This hollow pivot supports the cable side of a robot's wrist, which swings ±120° at up to 450°/s. It is fixed to the forearm's cheek, whose outer face is the datum: a 22 mm H7 bore and four M3 threads on a 29 mm circle. Further in, the wrist's own seal (20 x 27 x 4 mm) runs on the pivot from 6.7 to 10.7 mm, and its bearing (20 x 27 x 4 mm) sits from 11 to 15 mm and must be free to slide along it. A motor lead passes through the middle in a snap-in bush made for a 14 mm hole, 17.5 mm long. The bearing brings up to 350 N radially. Coolant reaches the gap between the cheek and the wrist. The cheek is 4.5 mm thick and its four threads run through into that gap, so their screws are coated with sealant. The flange's side is dry, under a cover. Make 3,000 a year.

Strength is no issue: 350 N on an 8 mm lever bends the 20 mm journal, bored 14 mm, with about 5 MPa. The seal's lip decides the material. It rubs on the journal in coolant, so I take stainless 420, which can be hardened and ground and doesn't rust under the lip. It is passivated at the end.

The stub is turned from bar. A flange of 36 x 2.5 mm takes the four screws. A 22 mm spigot, 5 mm long, centres it in the cheek with 0.04 mm of play, and a groove in it holds an O-ring of 1.5 mm cord. The journal is ground to 19.98 mm, so the bearing can slide and isn't loaded endways.

A 30° chamfer at the journal's tip, 0.7 mm deep and so 1.2 mm long, eases the seal and the bearing on. The seal sets the angle: its lip faces the tip as it comes in, and a 45° chamfer can fold it, where 15 to 30° is usual. The chamfer's edge to the journal is rounded to 0.5 mm, so that it doesn't cut the lip. The bearing still sits on 2.65 of its 4 mm. The bore's mouths are chamfered 1.5 and 1 mm.

The model, in CadQuery:

```python
"""Wrist stub."""

import math
import cadquery as cq

LEAD_IN = 0.5
SLIP = 0.04  # play of a pilot, off the shaft
BEARING_SLIDE = 0.02  # a g6 journal
O_RING_GAP = 0.77  # of the cord
GLAND_WIDTH = 2
CLEARANCE = 3.4
flange, thick, pcd = 36, 2.5, 29
wall, length = 5, 15
STUB_CORD, STUB_GLAND = 1.5, 1.5  # the O-ring on a stub's spigot, and its groove from the flange
TIP_DEPTH, TIP_ROUND = 0.7, 0.5  # the lead-in at the journal's tip, and the round between it and the journal
TIP_LENGTH = TIP_DEPTH / math.tan(math.radians(30))  # a steeper one can fold the seal's lip

# The flange lies below z = 0; then come the spigot in the cheek and the journal, on which the support bearing is free to slide.
spigot, journal, bore = (22 - SLIP) / 2, (20 - BEARING_SLIDE) / 2, 14 / 2
groove = 22 / 2 - O_RING_GAP * STUB_CORD
tip = length - TIP_LENGTH

profile = [
    (bore, -thick + 1.5),
    (bore + 1.5, -thick),
    (flange / 2 - 0.3, -thick),
    (flange / 2, -thick + 0.3),
    (flange / 2, -0.3),
    (flange / 2 - 0.3, 0),
    (spigot, 0),
    (spigot, STUB_GLAND),
    (groove, STUB_GLAND),
    (groove, STUB_GLAND + GLAND_WIDTH),
    (spigot, STUB_GLAND + GLAND_WIDTH),
    (spigot, wall - LEAD_IN),
    (spigot - LEAD_IN, wall),
    (journal, wall),
    (journal, tip),
    (journal - TIP_DEPTH, length),
    (bore + 1, length),
    (bore, length - 1),
]

piece = (
    cq.Workplane("XZ")
    .polyline(profile)
    .close()
    .revolve(360, (0, 0, 0), (0, 1, 0))
    .edges()
    .filter(lambda e: abs(e.Center().z - tip) < 0.01)
    .fillet(TIP_ROUND)
)

# screw holes
holes = (
    cq.Workplane("XY", origin=(0, 0, -thick - 0.6))
    .polarArray(pcd / 2, 45, 360, 4)
    .circle(CLEARANCE / 2)
    .extrude(thick + 0.9)
)

result = piece.cut(holes)
```
